Six of these a year connect the wheels of a heavy indoor robot to their differentials.

Positions are along the axle from the differential's middle:
- Side gear: 30 mm bore from 20 to 58 mm, with two opposite keyways 8 mm wide. A cross pin fills the first 8 mm.
- Ball bearing 6208 (bore 40 mm) from 150 to 168 mm. It also holds the shaft endways.
- Lip seal for a 50 mm shaft, 174 to 182 mm. The fixed housing ends at 184 mm.
- Wheel: mounting face at 205 mm, four M12 bolts on 101.6 mm, centre hole 66.5 mm. The tyre's middle is at 185 mm, its radius 210 mm.
- Loads: 9 kN down, when the twin wheel hangs free, and 0.9 kN sideways at the tyre. Torque is 230 N m at peak, or 700 N m if one wheel pair has all the grip.

Torque decides the steel. Two keyseats, 4 mm deep, leave a 22 mm core in the 30 mm end. If only that core counts, 700 N m gives 335 MPa of shear, close to what quenched and tempered 42CrMo4 bears. Mild steel would twist.

Bending is milder. The tyre's middle lies only 26 mm outside the bearing's, so both loads together make 0.42 kN m, or 82 MPa at the 37.5 mm circlip groove.

Shaft and wheel flange are turned in one piece from bar, which leaves no joint to work loose. Diameters rise outward, 30, 36, 40 and 50 mm, so gear, circlip and bearing all slide on from the inner end. The bearing sits between the circlip and the 50 mm shoulder, which is also the seal's track.

The flange is 135 mm across and 12 mm thick, threaded for the wheel's bolts, with a 66 mm pilot. Its back clears the fixed housing by 9 mm.

CAD program (FreeCAD, mm):

```python
"""Half shaft."""

import math
import FreeCAD as App
import Part
from FreeCAD import Vector

BEARINGS = {"6208": (40, 80, 18)}
PRESS = 0.02
RINGS = {40: (37.5, 1.75, 1.85)}
KEYS = {"Axle key": (8, 7, 32, 4)}  # DIN 6885: width, height, length, depth in the shaft
KEY_SIDES = {"Axle key": (1, -1)}
SIDE_HUB_END = 58
WHEEL_BEARING_Y = 150
SHAFT_END = 19
SHAFT_D = 30
SEAL_D = 50
HUB_D = 135
HUB_T = 12
HUB_FACE = 205
HUB_PILOT = 66
HUB_PCD = 101.6
KEY_AT = {"Axle key": 40}


def polar(r, angle):
    return r * math.cos(math.radians(angle)), r * math.sin(math.radians(angle))


def ring_of(pcd, count, start=0):
    """Points of a bolt circle."""
    return [polar(pcd / 2, start + 360 * k / count) for k in range(count)]


def broken(points):
    """Corners (r, z) of a half section; a third number is the chamfer at that corner."""
    out = []
    for before, here, after in zip(points[-1:] + points, points, points[1:] + points[:1]):
        for other in (before, after) if len(here) > 2 else ():
            f = here[2] / math.dist(here[:2], other[:2])
            out.append((here[0] + f * (other[0] - here[0]), here[1] + f * (other[1] - here[1])))
        out += [here] * (len(here) == 2)
    return out


def half_section(points):
    corners = [Vector(r, 0, z) for r, z in broken(points)]
    return Part.Face(Part.makePolygon(corners + corners[:1]))


def ring_groove(d, z):
    """Corners of the DIN 471 or 472 groove that starts at z on the diameter d, in rising order."""
    root, _, width = RINGS[d]
    return [(d / 2, z), (root / 2, z), (root / 2, z + width), (d / 2, z + width)]


def pressed(section, shafts=(), by=PRESS):
    """The half section with the interference of its bearing seats, which are named by their diameters."""
    shift = {d / 2: by / 2 for d in shafts}
    return [(r + shift.get(r, 0), *rest) for r, *rest in section]


def holes(points, d):
    return [Part.makeCylinder(d / 2, 800, Vector(x, y, -400)) for x, y in points]


def keyseats(key, shaft_d, amount):
    """Closed keyseats on the +x side, or on the +x and -x sides, of a shaft along z."""
    width, _, length, depth = KEYS[key]
    r = width / 2
    low = KEY_AT[key] - length / 2 + r
    high = KEY_AT[key] + length / 2 - r
    seats = []
    for s in KEY_SIDES[key]:
        x = s * (shaft_d / 2 - depth)
        a, b, c, d = Vector(x, -r, low), Vector(x, -r, high), Vector(x, r, high), Vector(x, r, low)
        slot = Part.Wire([
            Part.LineSegment(a, b).toShape(),
            Part.Arc(b, Vector(x, 0, high + r), c).toShape(),
            Part.LineSegment(c, d).toShape(),
            Part.Arc(d, Vector(x, 0, low - r), a).toShape(),
        ])
        seats.append(Part.Face(slot).extrude(Vector(s * amount, 0, 0)))
    return seats


HUB_HOLES = ring_of(HUB_PCD, 4, 45)
SHAFT_FIT = SHAFT_D - 0.03


def half_shaft_section():
    seat, _, width = BEARINGS["6208"]
    back, end = HUB_FACE - HUB_T, SHAFT_FIT / 2
    return pressed([(0, SHAFT_END), (end, SHAFT_END, 1), (end, SIDE_HUB_END + 2), (18, SIDE_HUB_END + 8), (18, WHEEL_BEARING_Y - 12), (seat / 2, WHEEL_BEARING_Y - 7),
                    *ring_groove(seat, WHEEL_BEARING_Y - RINGS[seat][2]), (seat / 2, WHEEL_BEARING_Y + width), (SEAL_D / 2, WHEEL_BEARING_Y + width, 1),
                    (SEAL_D / 2, back, 3), (HUB_D / 2, back, 0.5), (HUB_D / 2, HUB_FACE, 0.5), (HUB_PILOT / 2, HUB_FACE), (HUB_PILOT / 2, HUB_FACE + 8, 1), (0, HUB_FACE + 8)], (seat,))


shaft = half_section(half_shaft_section()).revolve(Vector(0, 0, 0), Vector(0, 0, 1), 360)
for tool in keyseats("Axle key", SHAFT_D, 20) + holes(HUB_HOLES, 12):
    shaft = shaft.cut(tool)

result = shaft
Part.show(result)
```
